Where the signal cable leaves the top of a motor's end cap, we need a small fitting that seals round it. Measure from the cable's centre, x toward the motor's end.

The cable is 6.3 mm thick and comes straight up. Two M2 threads in the cap, at (-4.7, 7.1) and (4.7, -7.1), take screws that may go 3 mm deep. Below, a crimp ring on the cable lies in the cap; a pull on the cable presses it up through the rubber against this piece. It squeezes a rubber bush, 9.8 mm outside at its foot and narrowing upward by 2° a side, 5.8 mm inside and 3.5 mm high when free, and a 1.2 mm rubber sheet against the cap. Both want roughly a fifth of squeeze.

The cap ends 8.3 mm from the centre, and the piece may stand up to 20 mm high. Hose water, dust and 90 °C; 100,000 a year.

It is a small sealed housing that carries only the cable's pull, so moulded PBT-GF30 V0 does it in one shot. The plan is 14 x 19 mm, which stays 1.3 mm short of the cap's end, and it is 8 mm high.

The bush sits in a closed seat, 9.6 mm at its mouth. Between seat and cable there is 1.65 mm for a 2 mm rubber wall. Further up, seat and bush both narrow by 2° a side, so the squeeze stays at 18 to 19%, about a fifth. The seat is deeper than the bush, as squeezed rubber grows longer. A 2 mm roof with a 6.8 mm hole keeps it in.

At the two screws, feet reach the cap and stop the sheet at 0.95 mm. The heads sit 5 mm up in cut-away corners, so an M2 x 8 screw goes 3 mm into the cap. Two pockets thin the ends, which would otherwise be thick lumps that sink.

CAD program (CadQuery, mm):

```python
"""Encoder outlet."""

import math
import cadquery as cq

DRAFT = 1
CORE_DRAFT = 3
CLEARANCE = {2: 2.4, 3: 3.4, 4: 4.5}
GASKET_GAP = 0.95
SKIRT = 0.7
FOOT_W = 4.8
OUTLET = (14, 19)
OUTLET_H = 8
OUTLET_R = 2
OUTLET_SCREWS = [(-4.7, 7.1), (4.7, -7.1)]
OUTLET_SEAT, OUTLET_NOTCH_W = 5, 4.8
SIGNAL_HOLE = 6.8
BUSH_SEAT_D = 9.6
OUTLET_CORE, OUTLET_CORE_SPOT = (6, 2.2), (2.3, 7)
MIDDLE = [(0, 0)]


def inset(size, margin):
    return [side - 2 * margin for side in size]


def drafted(sketch, start, end, angle=DRAFT):
    """The sketch at height start, narrowing by the draft angle toward height end."""
    return cq.Workplane("XY", origin=(0, 0, start)).placeSketch(sketch).extrude(end - start, taper=angle)


def rounded(size, radius, spots=MIDDLE):
    return cq.Sketch().push(spots).rect(*size).reset().vertices().fillet(radius).reset()


def cones(diameter, spots, start, end, angle=DRAFT):
    """Round bosses or cored holes: the diameter at height start, narrowing toward height end."""
    return (
        cq.Workplane("XY", origin=(0, 0, start))
        .pushPoints(spots)
        .circle(diameter / 2)
        .extrude(end - start, taper=angle)
    )


OUTLET_ROOF = OUTLET_H - 2


def outlet_corners(width):
    spots = [(x + math.copysign(width / 2, x), y + math.copysign(width / 2, y)) for x, y in OUTLET_SCREWS]
    return rounded((2 * width, 2 * width), width / 2, spots)


def outlet_rebate():
    """The gasket's place: inside the skirt, and round the feet that set its squeeze."""
    feet = cq.Workplane("XY").placeSketch(outlet_corners(FOOT_W - 0.8)).extrude(GASKET_GAP)
    return (
        cq.Workplane("XY")
        .placeSketch(rounded(inset(OUTLET, SKIRT), OUTLET_R - SKIRT))
        .extrude(GASKET_GAP)
        .cut(feet)
    )


def make_encoder_outlet():
    x, y = OUTLET_CORE_SPOT
    pockets = rounded(OUTLET_CORE, 0.8, [(x, y), (-x, -y)])
    return (
        drafted(rounded(OUTLET, OUTLET_R), 0, OUTLET_H)
        .faces(">Z")
        .edges()
        .fillet(1.2)
        # What the mould's core forms: the rebate, the grommet's closed seat, two pockets that thin the ends, and the cable's hole.
        .cut(outlet_rebate())
        .cut(cones(BUSH_SEAT_D, MIDDLE, GASKET_GAP, OUTLET_ROOF, 2))
        .cut(drafted(pockets, GASKET_GAP, OUTLET_ROOF, 2))
        .cut(cones(SIGNAL_HOLE, MIDDLE, OUTLET_ROOF, OUTLET_H, CORE_DRAFT))
        .cut(drafted(outlet_corners(OUTLET_NOTCH_W), OUTLET_H, OUTLET_SEAT, 2))
        .cut(cones(CLEARANCE[2], OUTLET_SCREWS, OUTLET_SEAT, 0, 0.5))
    )


result = make_encoder_outlet()
```
